A toy robot's road wheel needs a centre that joins a soft tyre to a steel axle. The axle's end is 2 mm across, knurled and 4.4 mm long beyond a 3 mm shoulder, and passes up to 0.05 N m before a clutch slips; the tyre is 4.5 mm wide with a 22.5 mm bore and a groove round its middle, 0.55 mm deep, 2 mm wide at the mouth and 0.9 mm at the floor. It works indoors, gets shoved sideways by children, and is wanted 100,000 times a year.

The torque is small but acts on a thin axle: 0.05 N m at 1 mm radius is 50 N. Spread over 3.8 mm of bore, that is about 2 MPa of shear, which a press fit on a knurl can carry. The bore is 1.98 mm, 0.02 under the axle, and both ends have a lead-in. The hub is pushed on until it meets the shoulder, so no gauge is needed.

The rim is 23 mm across and stretches the tyre by about 2%. A ridge 0.5 mm high round its middle fills the tyre's groove and stops it walking off sideways.

It is moulded in ABS, with a 1.2 mm web between rim and boss to keep the plastic even. Both faces are alike, so it can't be fitted the wrong way round. The mould parts on the ridge, where the tyre hides the line.

The part in OpenSCAD (millimetres):

```openscad
// Wheel hub.

$fn = 96;

PRESS = 0.02;  // steel in a plastic bore of 2 is this much oversize: a lasting strain of 1%
WHEEL_W = 4.5;
HUB_D = 23;
AXLE_D = 2;
HUB_BOSS = 4.2;

rim = HUB_D / 2;
middle = WHEEL_W / 2;
bore = (AXLE_D - PRESS) / 2;
boss = HUB_BOSS / 2 + 0.3;

half = [
    [bore, middle - 0.3],
    [bore + 0.2, middle],
    [boss, middle],
    [boss + 0.1, 0.6],
    [rim - 1.3, 0.6],
    [rim - 1.2, middle],
    [rim, middle],
    [rim, 0.9],
    [rim + 0.5, 0.4]
];

module hub() {  // the ridge round its middle keeps the tyre on
    rotate_extrude()
        polygon(concat(
            half,
            [for (i = [len(half) - 1 : -1 : 0]) [half[i][0], -half[i][1]]]
        ));
}

hub();
```
